- Protects the thin metal bellows of a vacuum interrupter from hot metal thrown off by the arc.
- Datum: axis of the moving stem, and the shoulder where it steps from 28 mm (above) to 20 mm (below). The shield sits under this shoulder and moves with the stem.
- Bellows: 40 mm across, wall 0.12 mm. Its upper end is joined to the shield's underside; with the contacts open it is 43.5 mm long.
- The stem moves up 9 mm, and 12 mm once the contacts are worn, at up to 1 m/s. The shield must not touch the bellows.
- It moves through a fixed opening 60 mm across; keep at least 6 mm from its edge.
- High vacuum; joined in a furnace at 800 °C.
- 10,000 operations.
- 4,500 a year, three in each breaker.

One splash of contact metal can pierce a bellows wall of 0.12 mm, and then the vacuum is lost. I put an inverted cup over its upper end, the end nearer the arc.

The cup is 46 mm across and 1 mm thick. Inside, it clears the bellows by 2 mm all round; outside, 7 mm remain to the fixed opening. It is 20 mm deep and so covers 19 mm of the bellows when the contacts are open.

The stem passes through its hole, and the shoulder above gives a ring 4 mm wide to braze it to. A hole of 20 mm would leave no play on the 20 mm stem, so it is 20.1 mm; nickel plating takes up to 0.02 mm of that play, and the braze fills the rest. The flat top is also the plate to which the bellows is brazed, so one piece serves both joints.

Stainless 304 stands the splashes and the furnace, and draws well. But at 800 °C its chromium oxide stays on, and silver braze doesn't wet it, while both joints have to hold the vacuum. So the cup is electroplated with nickel, 5 to 10 µm thick, before it is brazed. The bellows is stainless too: I ask its designer for the same plating on its upper end, but not on the folds, which have to flex. The blank is about 74 mm for a cup of 45 mm mean diameter, a ratio of 1.65, which one draw can do. At 4,500 a year a simple draw tool pays.

CAD program (build123d, mm):

```python
"""Bellows shield."""

from math import atan2, cos, degrees, dist, radians, sin
from build123d import *

def polar(r, angle, at=(0, 0)):
    return (at[0] + r * cos(radians(angle)), at[1] + r * sin(radians(angle)))


def bearing(a, b):
    return degrees(atan2(b[1] - a[1], b[0] - a[0]))


STEM_D = 20
SHIELD_T = 1
STEM_PLAY = 0.1  # before nickel plating, which takes up to 0.02 of it
BELLOWS_SHIELD = (46, STEM_D + STEM_PLAY, 20)  # outside, hole, deep


def outline(points, mode=Mode.ADD):
    """A polygon in the open sketch; a third number rounds that corner."""
    with BuildSketch() as shape:
        Polygon(*[p[:2] for p in points], align=None)
        for radius in {p[2] for p in points if len(p) > 2}:
            fillet([v for v in shape.vertices() if any(p[2:] == (radius,) and dist(p[:2], (v.X, v.Y)) < 1e-5 for p in points)], radius)
    add(shape.sketch, mode=mode)


def folded(line, t, radius):
    """The corners of a bent sheet's section, from its middle line."""
    ways = [bearing(a, b) for a, b in zip(line, line[1:])]
    sides = {1: [], -1: []}
    for p, before, after in zip(line, ways[:1] + ways, ways + ways[-1:]):
        bend = (after - before + 180) % 360 - 180
        for s, corners in sides.items():
            corner = polar(t / 2 / cos(radians(bend / 2)), before + bend / 2 + 90 * s, p)
            corners.append((*corner, radius if bend * s > 0 else radius + t) if abs(bend) > 0.01 else corner)
    return sides[1] + sides[-1][::-1]


def turned(points, mode=Mode.ADD):
    """Revolves the (r, z) outline about z, in the open part."""
    with BuildSketch(Plane.XZ) as section:
        outline(points)
    revolve(section.sketch, Axis.Z, mode=mode)


def shield_cup(d, hole, deep):
    r, z = (d - SHIELD_T) / 2, -SHIELD_T / 2
    with BuildPart() as shield:
        turned(folded([(hole / 2, z), (r, z), (r, -deep)], SHIELD_T, 2.5))
    return shield.part


result = shield_cup(*BELLOWS_SHIELD)
```
